An action camera rides on a small deck above the roof of a racing quadcopter. Four of these carry the deck and keep the rotors' shake from the picture.

Requirements:
- Roof and deck are both 1.6 mm sheet, with 6.9 mm between their facing surfaces. Each has a 6.8 mm round hole on the same upright axis.
- Camera and deck weigh up to 104 g together. On four of these they should swing below 50 Hz, since the rotors hover at 200 Hz and above.
- The four together hold up to 3 N in hard turns, in any direction.
- They go in by hand, without tools or glue, and can be replaced.
- Softness must hold from 0 to 40 °C, outdoors.
- 12,000 a year.

For 50 Hz with 104 g, four dampers may have at most 0.104 x (2π x 50)² = 10.3 N/mm, or 2.6 each. A solid plug filling the holes would be far stiffer than a shell, so I make a hollow ball with a 0.7 mm wall in 30 Shore A silicone. I estimate 1.8 N/mm, which gives 42 Hz; this must be tested.

The ball swells to 9.4 mm between the sheets. At each end a 6.8 mm neck fills the hole, and a 9 mm lip behind it overlaps the sheet by 1.1 mm all round. The lips' outer edges are rounded to 1.2 mm, so they pull through. The wall is thinnest where the ball meets each neck, at 0.44 mm, or about 9 mm² all round. A 10 N pull as a lip goes through puts 1.1 N/mm² on it, and such silicone bears 5 or more.

It is pressed between two mould halves round a core pin. The lower end is open at 5.4 mm, and the silicone stretches over the pin's 8 mm belly as it is stripped off. The upper end has only a 3 mm bore, which leaves that lip thick.

The part in FreeCAD (millimetres):

```python
"""Damper."""

import math
import FreeCAD as App
import Part
from FreeCAD import Vector

PLATE_T = 1.6
ROOF_Z = 39.5
DECK_Z = 48
DAMPER_D, DAMPER_BELLY, DAMPER_FOOT, DAMPER_LIP, DAMPER_BORE = 9, 9.4, 7.8, 2, 3
DAMPER_NECK, DAMPER_WALL = 6.8, 0.7  # hollow balls of 30 Shore A, 1.8 N/mm each: the deck swings at about 42 Hz with 100 g


def rounded(points):
    """A face through corners (x, z) or (x, z, radius)."""
    path = []
    for before, corner, after in zip(points[-1:] + points[:-1], points, points[1:] + points[:1]):
        at, radius = Vector(corner[0], 0, corner[1]), corner[2] if len(corner) > 2 else 0
        if not radius:
            path.append((at,))
            continue
        back = (Vector(before[0], 0, before[1]) - at).normalize()
        ahead = (Vector(after[0], 0, after[1]) - at).normalize()
        half = back.getAngle(ahead) / 2
        reach = radius / math.tan(half)
        middle = (back + ahead).normalize() * (radius / math.sin(half) - radius)
        path.append((at + back * reach, at + middle, at + ahead * reach))
    edges = []
    for a, b in zip(path, path[1:] + path[:1]):
        if len(a) == 3:
            edges.append(Part.Arc(*a).toShape())
        edges.append(Part.makeLine(a[-1], b[0]))
    return Part.Face(Part.Wire(edges))


def turned(face):
    """The solid that a face in the XZ plane sweeps around the z axis."""
    return face.revolve(Vector(0, 0, 0), Vector(0, 0, 1), 360)


def bellied(arc, points):
    """A face between an arc and the corners that lead from its end back to its start, all as (x, z)."""
    start, middle, end = (Vector(x, 0, z) for x, z in arc)
    ball = Part.Arc(start, middle, end).toShape()
    rest = Part.makePolygon([end] + [Vector(x, 0, z) for x, z in points] + [start])
    return Part.Face(Part.Wire([ball] + rest.Edges))


def damper_room():
    """The hollow of a damper, which opens wide at the bottom; z is 0 on the roof's underside."""
    low, high = PLATE_T, DECK_Z - ROOF_Z
    neck, foot, belly = (d / 2 - DAMPER_WALL for d in (DAMPER_NECK, DAMPER_FOOT, DAMPER_BELLY))
    bore, top = DAMPER_BORE / 2, high + PLATE_T + DAMPER_LIP
    return turned(bellied(
        [(foot, low + 0.4), (belly, (low + high) / 2), (foot, high - 0.4)],
        [(neck, high), (neck, high + 0.5), (bore, high + PLATE_T), (bore, top), (0, top), (0, -DAMPER_LIP), (neck, -DAMPER_LIP), (neck, low)],
    ))


low, high = PLATE_T, DECK_Z - ROOF_Z
neck, lip, top, room = DAMPER_NECK / 2, DAMPER_D / 2, high + PLATE_T, damper_room()
damper = turned(bellied(
    [(DAMPER_FOOT / 2, low), (DAMPER_BELLY / 2, (low + high) / 2), (DAMPER_FOOT / 2, high)],
    [(neck, high), (neck, top), (0, top), (0, 0), (neck, 0), (neck, low)],
))
for inner, outer in ((0, -DAMPER_LIP), (top, top + DAMPER_LIP)):
    damper = damper.fuse(turned(rounded([(0, inner), (lip, inner, 0.4), (lip, outer, 1.2), (0, outer)])))
damper = damper.removeSplitter().cut(room)

result = damper
Part.show(result)
```
